We need the platform that carries a compressor's machinery above its horizontal tank. Datum: centre of the top face, x along the tank, mm. The top lies 48 above the tank's crown. Three upright 6 mm steel plates support it at x −707, 28 and 707, over y ±274.

M8 points (x; y):
- cabinet −138, 790; −270, −40, 290
- electrical bay −60, 100; −120, and 160; −270
- oil vessel 440; −57, and 316, 564; −272
- dryer −760.5, −550.5; −303, 73
- outlet −722; 258, 322

M10 studs of the drive's mounts: 152; −47, 277 and 590; −58, 222.

M4 points at y −308: the electrical bay's sill at x −60, 106 and a door catch's bracket at x 214, 246.

At x −321, pipes rise at y −230 and 296 and a safety valve at y 0. Fittings there need spanner room.

Up to 250 kg stands between x 28 and 707. Wiring needs some clip, earth and cable holes. Oil may drip. 600 a year.

The deck must be stiff between supports 679 mm apart, with only 48 mm of height over the tank. I fold it from 4 mm S235, 1,650 × 700 mm, with 40 mm flanges on all four sides. These end 8 mm above the tank's crown.

With all 250 kg at mid-span, the moment is 2,450 N × 679 / 4 = 416 N m. The flange edges then see about 108 MPa, under half of yield.

A spanner hardly reaches under the middle, so the M8 points are 10.5 mm holes for self-clinching nuts. The mounts' studs pass through 11 mm holes.

Three windows, each 200 mm wide, let the pipes and safety valve through. They are 122, 200 and 122 mm long. Strips of 93 mm remain between them and 35 mm outside them, so the deck stays one piece. The laser cuts windows and all holes before folding.

The model, in CadQuery:

```python
"""Deck."""

import math

import cadquery as cq

CLEAR = {3: 3.4, 4: 4.5, 5: 5.5, 6: 6.6, 8: 9, 10: 11, 12: 13.5}  # ISO 273 clearance holes
CLINCH = {4: (5.4, 7.9, 2), 5: (6.4, 8.7, 2), 6: (8.7, 11, 4), 8: (10.5, 12.7, 5.5)}  # self-clinching nuts: shank, body, height
PIPE_X = -321  # plane of the air pipes, the safety valve and the deck's windows
DECK_L, DECK_W, DECK_H, DECK_T = 1650, 700, 40, 4
DECK_WINDOW_W, DECK_WINDOWS = 200, ((-254, 122), (0, 200), (254, 122))  # middle and length along y
CAB_LEFT = -158
CAB_RIGHT = 810
FRAME_Y = -320
DOOR_SEAM = 160
LOW_CATCH_X = 70
BAY_X = 180
BAY_Y = -100
DRYER_LEAD_XS, DRYER_LEAD_Y = (115, -625), -275
DRIVE_Y, MOTOR_X = 115, 330
MOTOR_PLATE_X, MOTOR_MOUNT_Y, AIR_MOUNT_Y = 152, 162, 140
BELL_L = 171
CENTRES = 66
INLET_FACE = -34
AIR_FOOT_X = 55
VESSEL_X = 440
VESSEL_Y = -200
VESSEL_FOOT_R, VESSEL_FOOT_ANGLES = 143, (90, 210, 330)
DRYER_X = -655.5
DRYER_Y = -115
FINE_ELBOW = (-443, 290, 1133)
OUTLET_X = -750
OUTLET_BOLT = (28, 32)


def corners(w, h):
    return [(sx * w / 2, sy * h / 2) for sx in (-1, 1) for sy in (-1, 1)]


def fold(length, w, h, t):
    """Bent sheet: a channel along x, open below, its top at z = 0, the inside radius is t."""
    base = cq.Workplane("XY", origin=(0, 0, -h))
    outer = base.box(length, w, h, centered=(True, True, False)).faces(">Z").edges("|X").fillet(2 * t)
    inner = base.box(length, w - 2 * t, h - t, centered=(True, True, False)).faces(">Z").edges("|X").fillet(t)
    return outer.cut(inner)


def pan(l, w, h, t):
    """A tray with closed corners: its outer face lies on z = 0, its four flanges hang down."""
    along = fold(l - 4 * t, w, h, t)
    across = fold(w - 4 * t, l, h, t).rotate((0, 0, 0), (0, 0, 1), 90)
    walls = cq.Workplane("XY", origin=(0, 0, -h))
    sides = walls.rarray(1, w - t, 1, 2).rect(l, t).extrude(h - 2 * t)
    ends = walls.rarray(l - t, 1, 2, 1).rect(t, w - 2 * t - 0.4).extrude(h - 2 * t)
    return along.union(across).union(sides).union(ends)


WALL_XS = ((CAB_LEFT, 1), (CAB_RIGHT, -1))  # outer face, way in
DECK_GROMMETS = [(x, DRYER_LEAD_Y) for x in DRYER_LEAD_XS]
DECK_EARTH = (-95, -215)
SIGNAL_CLIPS = [(x, -312) for x in (370, 510, 660)] + [(748, y) for y in (-200, -70)]
AIR_X = MOTOR_X + BELL_L - INLET_FACE
MOTOR_PLATE = (MOTOR_PLATE_X, DRIVE_Y)
AIR_BRACKET = (AIR_X + AIR_FOOT_X, DRIVE_Y - CENTRES / 2)
MOUNTS = [(p[0], p[1] + side * y) for p, y in ((MOTOR_PLATE, MOTOR_MOUNT_Y), (AIR_BRACKET, AIR_MOUNT_Y)) for side in (-1, 1)]
WALL_BOLTS = [(x + way * 20, y) for x, way in WALL_XS for y in (-270, -40, 290)]
BAY_BOLTS = [(-60, BAY_Y - 20), (100, BAY_Y - 20), (BAY_X - 20, -270)]
SILL_SCREWS = [(DOOR_SEAM - LOW_CATCH_X + x, FRAME_Y + 12) for x in (-150, 16)]
FOOT_SCREWS = [(DOOR_SEAM + LOW_CATCH_X + x, FRAME_Y + 12) for x in (-16, 16)]
BRACKET_SCREWS = SILL_SCREWS + FOOT_SCREWS
VESSEL_BOLTS = [
    (VESSEL_X + VESSEL_FOOT_R * math.cos(math.radians(a)), VESSEL_Y + VESSEL_FOOT_R * math.sin(math.radians(a)))
    for a in VESSEL_FOOT_ANGLES
]
PLINTH_BOLTS = [(DRYER_X + x, DRYER_Y + y) for x, y in corners(210, 376)]
OUTLET_BOLTS = [(OUTLET_X + OUTLET_BOLT[0], FINE_ELBOW[1] + side * OUTLET_BOLT[1]) for side in (-1, 1)]
DECK_NUTS = WALL_BOLTS + BAY_BOLTS + VESSEL_BOLTS + PLINTH_BOLTS + OUTLET_BOLTS

deck = pan(DECK_L, DECK_W, DECK_H, DECK_T)
for y, length in DECK_WINDOWS:
    window = (
        cq.Workplane("XY", origin=(PIPE_X, y, -DECK_T))
        .box(DECK_WINDOW_W, length, DECK_T, centered=(True, True, False))
        .edges("|Z")
        .fillet(3)
    )
    deck = deck.cut(window)

result = (
    deck.copyWorkplane(cq.Workplane("XY"))
    .pushPoints(DECK_NUTS)
    .hole(CLINCH[8][0], DECK_T)
    .pushPoints(SIGNAL_CLIPS + BRACKET_SCREWS)
    .hole(CLINCH[4][0], DECK_T)
    .pushPoints(MOUNTS)
    .hole(CLEAR[10], DECK_T)
    .pushPoints(DECK_GROMMETS)
    .hole(16, DECK_T)
    .pushPoints([DECK_EARTH])
    .hole(CLINCH[6][0], DECK_T)
)
```
